A toy first-aid case has a handle of two 0.2 mm board plies, and something between them must make it stiff enough for a small aircraft of 1.5 N to stand on. From the case's floor and middle, the handle runs from 163.1 to 233.8 mm up. It is 206 mm wide at the bottom, narrows from 176 mm up through (±78, 197), and ends in rounded corners at ±59. The hand opening is 96 mm wide, from 171 to 205 mm up in the middle and 209 at x ±37. Glued tongues, 1.5 mm thick at their roots, share the space: 7 mm wide at x ±78, up to 179.1; 7 mm wide at ±47.7, from the top down to 217.8; and at both ends, inward to x ±92 and up to 170.5. They have 0.5° of draft a side from their roots, which at x ±78 lie 12.2 mm below the handle, so the tips are 1.0, 1.2 and 1.3 mm thick in that order, and the 7 mm ones narrow to 6.5 and 6.7 mm. One a case, 100,000 a year.

Stiffness comes from the distance between the plies, not from the filling, so the core can be light foam. Two 0.2 mm plies with centres 1.7 mm apart have 2 x 0.2 x 0.85² = 0.29 mm³ of second moment per millimetre of width. Glued directly together they have 0.4³ / 12 = 0.0053. Glued to both plies, the core makes the handle up to 54 times as stiff, less what the soft foam gives in shear.

It is 1.5 mm thick, like the roots of the tongues, so the plies lie flat across core and notches. The tongues thin toward their tips, which leaves up to 0.25 mm a side for their glue to fill. One die cuts the outline, the hand opening and all the notches.

The notches for the four 7 mm tongues are 7.5 mm wide and 0.25 mm deeper than the tongues, which lets the tongues find their place while the glue is wet. Their inner corners have a radius of 1 mm. The end notches are open to the side, where those tongues enter.

CAD program (build123d, mm):

```python
"""Handle core, drawn lying down: x from the case's middle, y up from its floor, z through the thickness."""

from build123d import *

SEAM = 320  # the seam of the aircraft's shells, above the case's floor
PLAY = 0.25
TRACK = 40
SKID_Z = -84.4
RAIL_D = 3.6
CASE_W = 208
CASE_H = 150
CARD = 0.2
RIM_T = 1
HANDLE_X, HANDLE_TOP, FLAP_BEND = CASE_W / 2 - RIM_T, SEAM + SKID_Z - RAIL_D / 2, 12
CORE_T, TONGUE_W, TONGUE_L = 1.5, 7, 16  # between the handle's plies
HANDLE = [(HANDLE_X, 176, 14), (78, 197, 40), (59, HANDLE_TOP, 30)]
SLOT_W, SLOT_LOW, SLOT_EAR, SLOT_SAG = 96, 171, (37, 209), 4
STUDS = (78, 41)
SOLE_T = 0.9
STRAP = [(9, 112, 8), (9, 148, 6), (2, 171, 1)]
SADDLE_OUT = 7
SADDLE_T = 1.4


def rounded(corners):
    """A closed outline through corners (x, y, radius)."""
    with BuildSketch() as sketch:
        with BuildLine():
            Polyline(*(c[:2] for c in corners), close=True)
        make_face()
        for x, y, r in corners:
            if r:
                fillet(sketch.vertices().sort_by_distance((x, y, 0))[0], r)
    return sketch.sketch


def both_sides(half):
    return [*half, *((-x, *rest) for x, *rest in reversed(half))]


LID_Z = CASE_H + SOLE_T
HANDLE_LOW = LID_Z + CARD + FLAP_BEND


def slot_outline(more=0):
    """The hand slot's corners: x, height, radius. Its upper edge bellies down between two ears."""
    x, (ear, top) = SLOT_W / 2 + more, SLOT_EAR
    return both_sides([(0.45 * x, SLOT_LOW - more, 50 + more), (x, SLOT_LOW + 9 - more * 0.7, 14 + more), (x, top - 8 + more * 0.5, 14 + more), (ear + more * 0.25, top + more * 1.1, 2 + more), (ear / 3, top - SLOT_SAG + more, 130 - more)])


def core_outline():
    """Just inside the handle's outline, less the room for the tongues at x ±78 (foot), at ±47.7 (saddle) and at the ends (strap)."""
    foot, saddle, half = STUDS[0], TRACK + SADDLE_OUT + SADDLE_T / 2, TONGUE_W / 2 + PLAY
    up, strap, down = HANDLE_LOW + TONGUE_L + PLAY, STRAP[-1][1], HANDLE_TOP - TONGUE_L - PLAY
    (edge, shoulder, _), waist, (corner, _, _) = HANDLE
    lower = [(foot - half, HANDLE_LOW, 0), (foot - half, up, 1), (foot + half, up, 1), (foot + half, HANDLE_LOW, 0), (edge - 12, HANDLE_LOW, 0), (edge - 12, strap, 1), (edge - 1, strap, 0), (edge - 2, shoulder + 1, 3)]
    upper = [waist, (corner + 5, HANDLE_TOP - 10.5, 12), (saddle + half, HANDLE_TOP - 3, 0), (saddle + half, down, 1), (saddle - half, down, 1), (saddle - half, HANDLE_TOP - 0.3, 0)]
    return both_sides(lower + upper)


# Pads the handle and keeps its plies apart, which makes it stiff enough for the aircraft to stand on
with BuildPart() as core:
    with BuildSketch():
        add(rounded(core_outline()))
        add(rounded(slot_outline()), mode=Mode.SUBTRACT)
    extrude(amount=CORE_T)

result = core.part
```
